This is the insulating base for three NH00 fuses, one per phase, at 400 V and 72 A. A cabinet holds eight, so 4,800 a year.

Datum: the middle of the base on its steel panel, x across the phases, y along the fuses, z out.
- Phases at x 0 and ±35. Fuse bodies are 29 wide; blades end at z 56.
- Copper clips, feet 20 wide, lie at z 20 from y 17 to 59.5 at both ends. Each takes a 4.2 tapping screw at y ±22 and an M8 cable bolt at y ±50.
- A steel jaw spring, 1.9 thick, passes under each clip from y 28.3 to 40.3 and rises beside it to x ±15.1 from the phase's middle.
- The panel has holes for 4.2 tapping screws at x ±35, y 0.

Pulling a fuse can lift the base with 150 N. Room: 112 wide. The material must not feed a fire.

The base must insulate, hold threads and stay stiff near warm copper. Glass-filled polyamide of V0 grade does that, and 4,800 a year pays for a mould.

It is a hollow box, 105 x 128, with 2.5 mm walls and 1 degree of draft, open toward the panel. The deck lies at 18. Raised seats bring the clips to 20, and the gaps between the seats let the jaw springs pass underneath with 0.1 to spare.

Plastic threads would not hold an M8 cable joint, so each terminal has a 17 mm boss for a flanged brass insert. The clip lies on the insert's flange. Smaller bosses take the clip screws. Two more reach down to the panel, so the fixing screws do not bend the deck.

Barriers 2.6 thick stand between the phases up to 62, which is 6 above the blades. They leave about 1 mm beside the jaw springs.

CAD program (build123d, mm):

```python
"""Fuse base. Three poles of IEC 60269 size NH00"""

import math
from build123d import *

DRAFT = 1  # degrees, on mouldings
CLEAR = {3: 3.4, 4: 4.5, 5: 5.5, 6: 6.6, 8: 9, 10: 11, 12: 13.5}  # clearance holes
PILOT = {3.5: 2.8, 4.2: 3.3, 4.8: 3.8, 6.3: 4.9}  # holes for tapping screws
FUSE_POLE = 35
FUSE_BASE_L = 128
FUSE_BASE_H = 20
FUSE_WALL = 2.5
FUSE_POLES = (-FUSE_POLE, 0, FUSE_POLE)
CLIP_GAP, FUSE_TERMINAL = 56.5, 50  # IEC 60269 NH00 base
TERMINAL_INSERT = (10.5, 12.7, 14, 1.5)  # M8: across, long; its flange
CLIP_W = 20
CLIP_L = 12
CLIP_SCREW = 22
JAW_Y = (CLIP_GAP / 2, CLIP_GAP / 2 + CLIP_L)
CLIP_FOOT = (CLIP_SCREW - 5, FUSE_TERMINAL + 9.5)
JAW_SPRING_T = 1.9
FUSE_DECK = FUSE_BASE_H - JAW_SPRING_T - 0.1
ADD, CUT = Mode.ADD, Mode.SUBTRACT
X, Y, Z = Vector(1, 0, 0), Vector(0, 1, 0), Vector(0, 0, 1)


def across(axis, at):
    """The sketch plane square to an axis; its coordinates are (y, z), (x, z) or (x, y)."""
    return {"X": Plane.YZ.offset(at), "Y": Plane.XZ.offset(-at), "Z": Plane.XY.offset(at)}[axis]


def push(sketch, axis, start, end, mode=ADD, taper=0):
    """Extrudes a sketch from start to end; a positive taper narrows it on the way."""
    way = {"X": X, "Y": Y, "Z": Z}[axis] * math.copysign(1, end - start)
    extrude([f if f.normal_at().dot(way) > 0 else -f for f in sketch.faces()], abs(end - start), dir=way, taper=taper, mode=mode)


def rounds(points, d, start, end, axis="Z", mode=ADD, taper=0):
    with BuildSketch(across(axis, start)) as circles:
        with Locations(*points):
            Circle(d / 2)
    push(circles.sketch, axis, start, end, mode, taper)


def holes(points, d, start, end, axis="Z", taper=0):
    rounds(points, d, start, end, axis, CUT, taper)


def pads(points, w, h, start, end, axis="Z", mode=ADD, r=0, taper=0):
    with BuildSketch(across(axis, start)) as shapes:
        with Locations(*points):
            RectangleRounded(w, h, r) if r else Rectangle(w, h)
    push(shapes.sketch, axis, start, end, mode, taper)


def blend(z, r):
    """Rounds the inside corners of a moulding that lie at this height."""
    fillet([e for e in edges().filter_by(Plane.XY).filter_by_position(Axis.Z, z - 0.01, z + 0.01) if e.is_interior], r)


O = [(0, 0)]


def pole_ends(y):
    return [(x, s * y) for x in FUSE_POLES for s in (-1, 1)]


top, under, wide, root = FUSE_BASE_H, FUSE_DECK - FUSE_WALL, 3 * FUSE_POLE, 0.6
fixings, (insert, _, collar, collar_t) = [(s * FUSE_POLE, 0) for s in (-1, 1)], TERMINAL_INSERT
with BuildPart() as base:
    pads(O, wide, FUSE_BASE_L, 0, FUSE_DECK, r=3.5, taper=DRAFT)
    pads(O, wide - 2 * FUSE_WALL, FUSE_BASE_L - 2 * FUSE_WALL, 0, under, mode=CUT, r=1.2, taper=DRAFT)
    pads([(s * FUSE_POLE / 2, 0) for s in (-1, 1)], 2.6, FUSE_BASE_L - 4, FUSE_DECK, top + 42, taper=0.5)  # barriers
    for z in (under, FUSE_DECK):
        blend(z, root)
    for spots, d, end in ((pole_ends(FUSE_TERMINAL), insert + 6.5, FUSE_WALL), (pole_ends(CLIP_SCREW), 9, top - 15), (fixings, 9.5, 0)):  # bosses with flared roots
        rounds(spots, d, under, end, taper=DRAFT)
        rounds(spots, d + 2 * root, under, under - 2 * root, taper=45)
    for near, far in ((CLIP_FOOT[0], JAW_Y[0] - 0.2), (JAW_Y[1] + 0.2, CLIP_FOOT[1])):  # seats of the clips; the jaw springs lie between them
        pads(pole_ends((near + far) / 2), CLIP_W, far - near, FUSE_DECK, top, r=1, taper=DRAFT)
    holes(pole_ends(FUSE_TERMINAL), collar + 0.4, top, top - collar_t, taper=DRAFT)
    holes(pole_ends(FUSE_TERMINAL), insert, top - collar_t, 2 * FUSE_WALL, taper=DRAFT)  # seats of the inserts, which hold the terminals down
    holes(pole_ends(CLIP_SCREW), PILOT[4.2], top, top - 13, taper=0.5)
    holes(fixings, CLEAR[4], top, 0, taper=-0.5)

result = base.part
```
